Design the part on which a robot's lidar, nose cover and neck are mounted. Its underside is z 0; x is across, y rearward.

- Below: a flat cap, y 58 to 224, with M6 threads at (±43, 72) and (±20, 205).
- Above: four neck posts, 20 across with spigots 11.9 × 5, at (±45, 140) and (±72, 212), pulled down by screws from under the cap.
- Above: covers that lie flat on it. M4 screws come down at (±88, 82), (±90, 122), (±45.6, 10.6) and (±45.6, -80.6); the last four hold the lidar.
- Leads with plugs pass at (0, -35), 32 mm free, and at (±58, 188), in bushes for 30 mm holes.

Lidar and nose weigh 2 kg, centred at y -40, and see 3 g. The covers leave x ±106 and y -108 to 242, less 20 × 20 at the front corners. Dry inside. 100 a year.

Everything here is a hole pattern in one plane, so a flat plate does it: 6 mm 6061-T6, laser cut, then drilled, countersunk and tapped.

Thickness follows from the threads and spigots. M4 gets 6 mm of thread, 1.5 diameters, without nuts. The 5 mm spigots stay inside the plate, in 12 mm holes that place the posts.

The front overhangs the cap. 2 kg at 3 g is 59 N, 98 mm ahead of the cap's edge, or 5.8 N m. On a section 200 wide and 6 thick that is 5 MPa.

The covers lie on the top face, so the four M6 screws into the cap are countersunk flush.

The outline is 200 wide, from y -102 to 236, which leaves 6 mm to the covers at sides, front and rear. The front corners are cut off by 45 mm, since nothing is fixed there; the nearest lidar screw still has 21 mm to the edge.

The model, in build123d:

```python
"""Shelf."""

import math
from build123d import *

CLEAR = {3: 3.4, 4: 4.5, 5: 5.5, 6: 6.6, 8: 9}
MAST_CAP_SCREWS = [(43, 72), (20, 205)]
TRUNK_Y, SHELF_HOLE_D = 188, 30  # where the leads of head and status lamps pass the shelf with their plugs
SHELF_T = 6
SHELF = (100, -102, 236)
NECK_POSTS = [(45, 140), (72, 212)]
POST_SPIGOT_D = 12
CABLE_HOLE_D = 32
LIDAR_Y = -35
SEAT_BOLT_CIRCLE = 129
BOX_SCREWS, NECK_SCREWS = [(-88, 82), (88, 82)], [(-90, 122), (90, 122)]
TRUNK_WAY = (-58, 14, 11)
DOWN = (Align.CENTER, Align.CENTER, Align.MAX)
CUT = Mode.SUBTRACT
SIDES = (-1, 1)


def at(x, y, z=0, way=(0, 0, 1)):
    """A place on a face that looks along way."""
    return Location(Plane((x, y, z), z_dir=way))


def on(points, z=0, way=(0, 0, 1)):
    return [at(x, y, z, way) for x, y in points]


def ring(d, count, start=45):
    return [(d / 2 * math.cos(a), d / 2 * math.sin(a)) for a in (math.radians(start + 360 * k / count) for k in range(count))]


def paired(points):
    """The points on the robot's right side, then those on its left."""
    return [(side * x, y) for side in SIDES for x, y in points]


def drill(places, d, depth):
    with Locations(*places):
        Cylinder(d / 2, depth, align=DOWN, mode=CUT)


def countersink(places, d, depth):
    """Clearance holes for ISO 10642 heads."""
    drill(places, CLEAR[d], depth)
    with Locations(*places):
        Cone(d / 2, 1.12 * d, 0.62 * d, align=DOWN, mode=CUT)


def outline(points, radius=0, inset=0):
    """A polygon with rounded corners, drawn in by inset."""
    area = sum(a[0] * b[1] - a[1] * b[0] for a, b in zip(points, [*points[1:], points[0]]))
    with BuildSketch() as shape:
        Polygon(*(points if area > 0 else points[::-1]), align=None)
        if 0 < radius <= inset:
            offset(amount=-inset, kind=Kind.INTERSECTION)
        if radius:
            fillet(shape.vertices(), radius)
        if inset and not 0 < radius <= inset:
            offset(amount=-inset, kind=Kind.INTERSECTION)
    return shape.sketch


def raise_(sketch, low, high, mode=Mode.ADD):
    extrude(Pos(0, 0, low) * sketch, high - low, dir=(0, 0, 1), mode=mode)


CAP_SCREWS, POSTS = paired(MAST_CAP_SCREWS), paired(NECK_POSTS)
TRUNK_HOLES = [(side * TRUNK_WAY[0], TRUNK_Y) for side in SIDES]
SEAT_SCREWS = [(x, y + LIDAR_Y) for x, y in ring(SEAT_BOLT_CIRCLE, 4)]

half, front, rear = SHELF
with BuildPart() as shelf:
    raise_(outline([(-half, rear), (-half, front + 45), (45 - half, front), (half - 45, front), (half, front + 45), (half, rear)], 8), 0, SHELF_T)
    drill(on([(0, LIDAR_Y)], SHELF_T), CABLE_HOLE_D, SHELF_T)
    drill(on(TRUNK_HOLES, SHELF_T), SHELF_HOLE_D, SHELF_T)
    drill(on(POSTS, SHELF_T), POST_SPIGOT_D, SHELF_T)
    countersink(on(CAP_SCREWS, SHELF_T), 6, SHELF_T)
    drill(on(SEAT_SCREWS + BOX_SCREWS + NECK_SCREWS, SHELF_T), 4, SHELF_T)

result = shelf.part
```
